This cover closes a mains-powered equipment box and carries its two push buttons. Origin: centre of the box's rim; x right, y rear, z up.
- It rests on the rim, 305 × 254 mm outside, and lifts straight off by hand.
- At the middle of each end a latch hook pulls down with 85 N on a keeper 19.5 mm wide, which takes up z −25 to −0.5 on the cover's outside.
- Buttons with 22 mm barrels stand at (55, 60) and (92, 60). Their heads are 28 and 30 mm wide. A key 3 mm wide reaches 12.7 mm from each barrel's centre toward +x.
- Inside hang a lid switch on M4 studs at (−37.5, 110) and (−1.5, 110), a cable tie mount on another at (−17, 55) and an earth stud at (45, 100).
- Wiped with alcohol, handled bare-handed, earthed.
- Yearly need: 100.

The cover is a shallow tray in 1.5 mm 304 stainless: it needs no paint, stands up to alcohol and takes welded studs and keepers. It is laser cut, folded on four sides and TIG welded at half-lapped corners.

The tray measures 311 × 260 mm outside, which leaves 1.5 mm of play round the box. That equals the inside bend radius, so with the cover centred the rim meets flat sheet and not the curve.

The keepers set the skirt. They are 24.5 mm high, and a 27 mm skirt holds them with its edge just below theirs.

Each button hole is 22.3 mm wide, with a 3.3 mm slot that reaches 13 mm from the centre. The key drops in with 0.3 mm to spare and stops the button turning as its nut is tightened. The outer cut edges are broken by 0.3 mm, since people lift the cover by them. So is the skirt's inner edge: bare fingers close round it too, and left sharp it can cut them.

The part in CadQuery (millimetres):

```python
"""Lid. The origin is the centre of its top face, 1.5 mm above the box's rim; z points up."""

import cadquery as cq

LENGTH = 305
WIDTH = 254
SHEET = 1.5
SEAM, RELIEF = 0.2, 0.3  # the corners are drawn as folded, before the weld fills them
LID_PLAY, SKIRT = 1.5, 27
DEBURR = 0.3  # cut edges that a hand meets
BUSH_PLAY = 0.3
BUTTON_X = (55, 92)
BUTTON_Y = 60
BUTTON_D = 22
KEY_W, KEY_REACH = 3, 12.7  # against turning, IEC 60947-5-1
UP = (True, True, False)


def tray(length, width, height):
    """Four walls folded up from a floor; the corners are half-lapped for a TIG seam."""
    notch = 2 * SHEET + RELIEF
    corners = cq.Workplane("XY").rarray(length, width, 2, 2)
    seams = cq.Workplane("XY").rarray(length, width - 2 * SHEET - SEAM, 2, 2)
    return (
        cq.Workplane("XY")
        .box(length, width, height, centered=UP)
        .edges("<Z")
        .fillet(2 * SHEET)
        .faces(">Z")
        .shell(-SHEET)
        .cut(corners.rect(2 * notch, 2 * notch).extrude(notch))
        .cut(corners.rect(SHEET, 2 * SHEET).extrude(height))
        .cut(seams.rect(2 * notch, SEAM).extrude(height))
    )


def cut_edges(body):
    """The cut edges of a tray's four walls on the outside, and the skirt's edge on the inside too."""
    walls = body.faces("<X or >X or <Y or >Y")
    skirt = body.faces("<Z").edges().filter(lambda edge: edge.Length() > 2 * SHEET)  # its short ends lie in the welds
    return walls.edges().filter(lambda edge: edge.Center().z < -2 * SHEET - 0.01).add(skirt)


deburred = True

p = tray(LENGTH + 2 * (LID_PLAY + SHEET), WIDTH + 2 * (LID_PLAY + SHEET), SKIRT)
p = p.rotate((0, 0, 0), (1, 0, 0), 180)

buttons = cq.Workplane("XY", origin=(0, 0, -SHEET)).pushPoints([(x, BUTTON_Y) for x in BUTTON_X])
p = p.cut(buttons.circle((BUTTON_D + BUSH_PLAY) / 2).extrude(SHEET))
p = p.cut(buttons.box(KEY_REACH + BUSH_PLAY, KEY_W + BUSH_PLAY, SHEET, centered=(False, True, False)))

if deburred:
    p = cut_edges(p).chamfer(DEBURR)

result = p
```
